We need 3,000 shafts a year for the anticlockwise motors of a racing quadcopter. The shaft joins the rotor to its bearings and holds the propeller on top. Zero is the underside of the lower bearing.

Along the shaft:
- Below zero: a 0.3 mm shim, then a DIN 6799 clip for a 3.2 mm groove, 0.6 mm thick. There is open space to −4 mm.
- 0 to 4 and 9 to 13 mm: bearings with 4 mm bores and 5.6 mm inner rings. The rotor must slide out for service.
- 14.4 to 19.8 mm: aluminium rotor cap, 5 mm H7 bore, pressed on from above.
- 19.8 to 27.3 mm: propeller, 5.05 mm bore.
- Above it: an M5 x 0.8 nut, 8.3 mm high, which must tighten as the motor drives.

Speed 28,000 rpm, lift 13 N. It flies in dry weather but lands in dust and in grass that may be damp with dew.

The shaft has bearing surfaces, a press seat and a thread on one axis, so it is turned, then hardened and ground. Stainless 420 hardens and stands damp grass.

The journal is 3.996 mm to h5, a slip fit, so the rotor comes out once the clip is off. The clip's groove starts 0.35 mm below the bearing: 0.3 mm for the shim and 0.05 mm of end play. Lift puts only 13 / 8.04 = 1.6 MPa on its 3.2 mm core.

Above the bearings a 5.2 mm land rests on the inner ring alone. A 6.5 mm collar then meets the cap's underside and takes the nut's pull. The seat is 5.03 mm, a press in the H7 bore.

The M5 thread is right-handed, which tightens on an anticlockwise rotor. It begins at 25 mm, inside the propeller, so the nut can clamp before the thread runs out. The top end has a 2.5 mm hole, 4 mm deep.

The model, in FreeCAD:

```python
"""Motor shaft."""

import FreeCAD as App
import Part
from FreeCAD import Vector

BEARING_BORE = 4
TUBE_TOP = 13
CAP_ROOF = 14.4
CAP_TOP = 19.8
CAP_BORE = 5
JOURNAL_D = BEARING_BORE - 0.004  # 4 g5: the bell slides into its bearings, and out once the clip is off
SHAFT_SEAT_D, COLLAR_D, COLLAR, LAND_D = CAP_BORE + 0.03, 6.5, 1, 5.2
SHAFT_END = -2
SHAFT_TOP = 35.3
PROP_THREAD = 5
SHAFT_HOLLOW = (2.5, 4)
SHIM = 0.3
CLIP = 0.6
CLIP_GROOVE = 3.2
END_PLAY = 0.05
GROOVE_TOP, CLIP_SLOT = -SHIM - END_PLAY, CLIP + 0.05
LEAD_IN = 0.3


def turned(profile):
    """The half section (radius, height) of a round piece."""
    points = [Vector(r, 0, z) for r, z in profile]
    return Part.Face(Part.makePolygon(points + points[:1]))


journal, seat, thread, groove = JOURNAL_D / 2, SHAFT_SEAT_D / 2, PROP_THREAD / 2, CLIP_GROOVE / 2
groove_end, collar = GROOVE_TOP - CLIP_SLOT, CAP_ROOF - COLLAR
lower = [(0, SHAFT_END), (journal - LEAD_IN, SHAFT_END), (journal, SHAFT_END + LEAD_IN), (journal, groove_end), (groove, groove_end), (groove, GROOVE_TOP), (journal, GROOVE_TOP), (journal, TUBE_TOP)]
middle = [(LAND_D / 2, TUBE_TOP), (LAND_D / 2, collar), (COLLAR_D / 2, collar), (COLLAR_D / 2, CAP_ROOF), (seat, CAP_ROOF), (seat, CAP_TOP - 2 * LEAD_IN), (thread, CAP_TOP - LEAD_IN)]
section = turned(lower + middle + [(thread, SHAFT_TOP - 0.6), (thread - 0.6, SHAFT_TOP), (0, SHAFT_TOP)])
shaft = section.revolve(Vector(0, 0, 0), Vector(0, 0, 1), 360)
hollow = Part.makeCylinder(SHAFT_HOLLOW[0] / 2, SHAFT_HOLLOW[1], Vector(0, 0, SHAFT_TOP - SHAFT_HOLLOW[1]))
shaft = shaft.cut(hollow)

result = shaft
Part.show(result)
```
